A motor pinion for the tilt axis of a robot wrist.

- Motor shaft: Ø19, with a 6 mm key and an M6 thread in its end. Datum: the shaft's shoulder; the shaft ends 30 mm beyond it.
- Driven wheel: 42 teeth, module 1.5, 20° pressure angle, axis 61.5 mm away, teeth 35 to 45 mm from the shoulder.
- The pinion goes in and out with the motor, through the Ø70 bore that centres the motor.
- Torque: 7.2 N m at peak, reversing. Speed: up to 5,100 rpm.
- Dips in oil; noise and backlash matter.
- Yearly need: 200.

The centre distance settles the tooth count: 2 × 61.5 / 1.5 − 42 = 40. That gives a tip circle of 63 mm, which passes the 70 mm bore with the motor.

The wheel's teeth begin 5 mm beyond the end of the shaft, so the pinion is a long sleeve with its teeth at the far end. A Ø32 hub reaches out to 34 mm, and the teeth run from 34 to 46 mm, 1 mm past the wheel on each side. The end face is flat for a washer and a long screw into the shaft's thread.

Tooth force is small, 7.2 / 0.03 = 240 N. The pitch line, however, runs at π × 0.06 × 5,100 / 60 = 16 m/s, so accuracy matters more than strength. The pinion is turned and hobbed from 16MnCr5 and case-hardened, and its bore and flanks are then ground. The keyway is broached right through, and leaves 3.7 mm of hub above it.

The model, in FreeCAD:

```python
"""J5 pinion."""

import math

import FreeCAD as App
import Part
from FreeCAD import Vector

Z = Vector(0, 0, 1)
LEAD = 0.5  # chamfer at seats and spigots


def chamfered(points):
    """The corners of a turned outline of (diameter, z) or (diameter, z, chamfer), as points on the XZ plane."""
    corners, out = [Vector(p[0] / 2, 0, p[1]) for p in points], []
    for k, point in enumerate(points):
        here, sides = corners[k], (corners[k - 1], corners[(k + 1) % len(points)])
        out += [here + (side - here).normalize() * point[2] for side in sides] if len(point) > 2 else [here]
    return out


def section(points):
    """The half section of a round piece, to revolve about z."""
    corners = chamfered(points)
    return Part.Face(Part.makePolygon(corners + corners[:1]))


BACKLASH = 0.08  # thinning of each tooth
PRESSURE_ANGLE = 20


def flank(module, teeth):
    """One side of an involute tooth, root to tip, as (radius, angle from the tooth's middle)."""
    pitch, angle = module * teeth / 2, math.radians(PRESSURE_ANGLE)
    base, root, tip = pitch * math.cos(angle), pitch - 1.25 * module, pitch + module

    def half(r):
        roll = math.acos(min(1, base / r))
        return (math.pi * module / 2 - BACKLASH) / (2 * pitch) + math.tan(angle) - angle - math.tan(roll) + roll

    return [(r, half(r)) for r in (root + (tip - root) * k / 5 for k in range(6))]


def spline(points):
    curve = Part.BSplineCurve()
    curve.interpolate(points)
    return curve.toShape()


def toothed(module, teeth, z):
    """A spur gear's outline at height z, with a tooth on +x."""
    side, step = flank(module, teeth), 2 * math.pi / teeth

    def at(r, a):
        return Vector(r * math.cos(a), r * math.sin(a), z)

    edges = []
    for k in range(teeth):
        rise = [at(r, k * step - a) for r, a in side]
        fall = [at(r, k * step + a) for r, a in side[::-1]]
        edges += [
            spline(rise),
            Part.Arc(rise[-1], at(side[-1][0], k * step), fall[0]).toShape(),
            spline(fall),
            Part.LineSegment(fall[-1], at(side[0][0], (k + 1) * step - side[0][1])).toShape(),
        ]
    return Part.Face(Part.Wire(edges))


module, teeth = 1.5, 40
z0, z1 = 34, 46  # where the teeth begin and end along the piece
tip = module * (teeth + 2)

bore = 19  # the motor's shaft
hub = bore + 13
width, depth = 6, 2.8  # key width, keyway depth in the hub

blank = section([
    (bore, 0, LEAD),
    (hub, 0, LEAD),
    (hub, z0),
    (tip, z0, 0.3),
    (tip, z1, 0.3),
    (bore, z1, LEAD),
])
blank.rotate(Vector(0, 0, 0), Z, 180 / teeth)  # the seam falls in a gap between teeth
pinion = blank.revolve(Vector(0, 0, 0), Z, 360)

# Cuts the gaps into a blank of the gear's tip diameter
gear = toothed(module, teeth, z0).extrude(Vector(0, 0, z1 - z0))
gaps = Part.makeCylinder(tip / 2 + 2, z1 - z0, Vector(0, 0, z0)).cut(gear)
pinion = pinion.cut(gaps)

# Cuts the hub's keyway on +x
keyway = Part.makeBox(bore / 2 + depth, width, z1, Vector(0, -width / 2, 0))
pinion = pinion.cut(keyway)

result = pinion
Part.show(result)
```
